A servo motor's rotor carries twenty flat-backed magnets in two rows of ten, and the second row must stand 3 degrees round from the first to calm the cogging. Under each row lies a core 30 mm long, made of 60 sheets. Design the repeating sheet for both rows: 118 a motor, 3.54 million a year.

From the shaft's axis: the shaft is 36.04 mm across where the cores sit, with a single straight keyway 5.1 wide and 2 deep through both rows. The magnets are 18 mm wide and 4 thick in the middle, and their outside must come to 72 mm diameter. They are glued on. Peak torque is 21.5 N m, top speed 3000 rpm. Each core must reach the shaft press in one piece.

Two rows at different angles on one keyway would normally take two sheets. I avoid the second die by setting the sheet's tab 1.5 degrees off a pole's middle. Turn one core over, and its poles land 3 degrees from the other's.

The sheet is M400-50A, 0.5 mm, blanked in a progressive die. Five half-sheared interlocks join each core before it leaves the press.

The outside has ten flats at 32 mm from the axis, which puts a 4 mm magnet's crown at 36. Each flat is 18.1 wide between nibs 1 mm high, so the magnets locate themselves while the glue sets.

The bore is 36 mm, a press fit of 0.04 on the shaft. The tab is 5 wide and 1.8 deep, and clears the keyway's floor by 0.2, so the bore alone centres the core. Ten 6 mm holes take about 1 g out of each sheet.

The model, in CadQuery:

```python
"""Rotor lamination."""

from math import cos, radians, sin
import cadquery as cq

sheet_t = 0.5
interlock_d, interlock_h, interlock_fit = 2, 0.25, 0.02
poles = 10
skew = 3
rotor_d = 72
magnet_w = 18
magnet_t = 4
nib_h = 1
magnet_seat = rotor_d / 2 - magnet_t
core_bore = 36
tab_w = 5
tab_depth = 1.8
vent_d, vent_pcd = 6, 50


def polar(r, angle):
    return r * cos(radians(angle)), r * sin(radians(angle))


def circle_of(pcd, count, first=0):
    return [polar(pcd / 2, first + k * 360 / count) for k in range(count)]


rotor_locks = circle_of(vent_pcd, poles // 2, 180 / poles)


def rotor_section(thickness):
    """The tab stands half the skew off a pole, so that the second row, turned over, is staggered."""
    body = (
        cq.Workplane("XY")
        .transformed(rotate=(0, 0, 180 / poles))
        .polygon(poles, 2 * (magnet_seat + nib_h) / cos(radians(180 / poles)))
        .extrude(thickness)
    )
    magnets = (
        cq.Workplane("XY")
        .polarArray(magnet_seat + nib_h, 0, 360, poles)
        .rect(2 * nib_h, magnet_w + 0.1)
        .extrude(thickness)
    )
    vents = (
        cq.Workplane("XY")
        .pushPoints(circle_of(vent_pcd, poles))
        .circle(vent_d / 2)
        .extrude(thickness)
    )
    bore = cq.Workplane("XY").circle(core_bore / 2).extrude(thickness)
    tab = (
        cq.Workplane("XY")
        .transformed(rotate=(0, 0, skew / 2))
        .center(core_bore / 2, 0)
        .rect(2 * tab_depth, tab_w)
        .extrude(thickness)
        .edges("|Z")
        .fillet(0.3)
    )
    return body.cut(magnets).cut(vents).cut(bore).union(tab)


interlocks = rotor_locks

recesses = (
    cq.Workplane("XY")
    .pushPoints(interlocks)
    .circle((interlock_d - interlock_fit) / 2)
    .extrude(interlock_h)
)
bosses = (
    cq.Workplane("XY")
    .workplane(offset=sheet_t)
    .pushPoints(interlocks)
    .circle(interlock_d / 2)
    .extrude(interlock_h)
)

result = rotor_section(sheet_t).cut(recesses).union(bosses)
```
